Each end of a fixed gear shaft in a small servo rests in aluminium that is too soft to carry it directly, so an insert is wanted between them. The hole in the aluminium is 4.0 mm across and 1.6 mm deep from the face, with a 0.15 mm chamfer at its mouth; the shaft is 2.41 mm at the end that must hold fast and 2.38 mm at the end that slides in, and the same insert should serve both. At stall the shaft pushes sideways with up to 500 N, a gear's end face runs against the insert no more than 0.25 mm above the aluminium, and with two in each servo, 6,000 are needed a year.

One bore serves both ends. It is reamed to 2.40 mm, and the press into the aluminium closes it by about 0.006 mm; it is then a light press of about 0.016 mm on the 2.41 mm foot and gives about 0.014 mm of play on the 2.38 mm end.

The body is 4.02 mm across and 1.5 mm long, pressed into the 4.0 mm hole. The chamfers on its end and at the hole's mouth leave 1.2 mm of that in contact, so it puts 500 / (4.02 x 1.2) = 104 MPa on the aluminium, on average. The bare shaft over the same 1.2 mm would put 175 MPa there, before any tilting at the mouth.

A flange, 4.8 mm across and 0.2 mm thick, rests on the aluminium. It sets the depth, and its face takes the gear's end thrust in place of the softer metal.

It is turned from 42CrMo4, with outside and thrust face finished on the lathe. Chamfers at the bore and the leading end help both presses start straight.

The part in CadQuery (millimetres):

```python
"""Centre bush."""

import cadquery as cq

SMALL_LEAD_IN = 0.15
PRESS = 0.02
GEAR_EDGE = 0.1
CENTRE_BORE = 2.4
BUSH_D = 4
BUSH_L = 1.5
BUSH_FLANGE_D = 4.8
BUSH_FLANGE_T = 0.2

hole = CENTRE_BORE

d = BUSH_D + PRESS
result = (
    cq.Workplane("XZ")
    .polyline(
        [
            (hole / 2, -BUSH_L),
            (d / 2 - SMALL_LEAD_IN, -BUSH_L),
            (d / 2, SMALL_LEAD_IN - BUSH_L),
            (d / 2, 0),
            (BUSH_FLANGE_D / 2, 0),
            (BUSH_FLANGE_D / 2, BUSH_FLANGE_T),
            (hole / 2 + GEAR_EDGE, BUSH_FLANGE_T),
            (hole / 2, BUSH_FLANGE_T - GEAR_EDGE),
        ]
    )
    .close()
    .revolve(360, (0, 0, 0), (0, 1, 0))
)
```
